On top of a capacitor pack, in oil, a board has to hold the live collector strips above the windings. Take the pack's middle as datum, x across and y along.

- Three groups of windings, each 106 mm wide and 73.5 mm long, sit at y = 0 and ±76.5 mm.
- Barriers 3 mm thick stand between them at y = ±38.25 mm. Their shoulders carry this board 8 mm above the windings, and a tongue 56 mm wide, centred on x = 0, rises through it.
- Each group has a collector, 20 x 68 mm, centred on it and held by two 3 mm rivets 56 mm apart.
- Fuse wires drop from the collectors to the windings at x = -36 mm.
- Return strips come up at x = +54.5 mm and fold inward onto the board as far as x = +36 mm.
- 525 V between strips; 600 a year.

The fuse wires decide the outline. The board is 86 mm wide but set 10 mm off centre, from x = -33 to +53 mm. That leaves the windings open on the left, where the wires hang 2.8 mm clear of the edge, and gives the return strips a surface to be soldered on at the right.

It is 3 mm pressboard, die cut in one stroke with its slots and holes. Two slots of 57 x 4 mm drop over the barrier tongues with 0.5 mm play all round, so the board needs no fixing of its own to locate it. The narrowest web, beside a slot, is 4.5 mm, enough for a steel-rule die. The 225.5 mm length is 1 mm less than the windings take up. Rivet holes are 3.2 mm.

The part in FreeCAD (millimetres):

```python
"""Fuse board."""

import FreeCAD as App
import Part
from FreeCAD import Vector

ELEMENT_W = 106
ELEMENT_T = 18
IN_GROUP = 4
BOARD_T = 3
SEPARATOR_T = 0.5
TONGUE_W = 56
ELEMENT_PITCH = ELEMENT_T + SEPARATOR_T
GROUP_L = IN_GROUP * ELEMENT_PITCH - SEPARATOR_T
GROUP_PITCH = GROUP_L + BOARD_T
STACK_L = 3 * GROUP_PITCH - BOARD_T
FUSE_BOARD_W, SLOT_PLAY = 86, 1
RIVET_HOLE = 3.2
RIVET_PITCH = 56

board_l = STACK_L - SLOT_PLAY
board = Part.makeBox(FUSE_BOARD_W, board_l, BOARD_T,
                     Vector(ELEMENT_W / 2 - FUSE_BOARD_W, -board_l / 2, 0))

slot_w = TONGUE_W + SLOT_PLAY
slot_l = BOARD_T + SLOT_PLAY
cutters = []
for y in (-GROUP_PITCH / 2, GROUP_PITCH / 2):
    cutters.append(Part.makeBox(slot_w, slot_l, BOARD_T + 2,
                                Vector(-slot_w / 2, y - slot_l / 2, -1)))
for group_y in (-GROUP_PITCH, 0, GROUP_PITCH):
    for y in (group_y - RIVET_PITCH / 2, group_y + RIVET_PITCH / 2):
        cutters.append(Part.makeCylinder(RIVET_HOLE / 2, BOARD_T + 2, Vector(0, y, -1)))

result = board.cut(cutters)
Part.show(result)
```
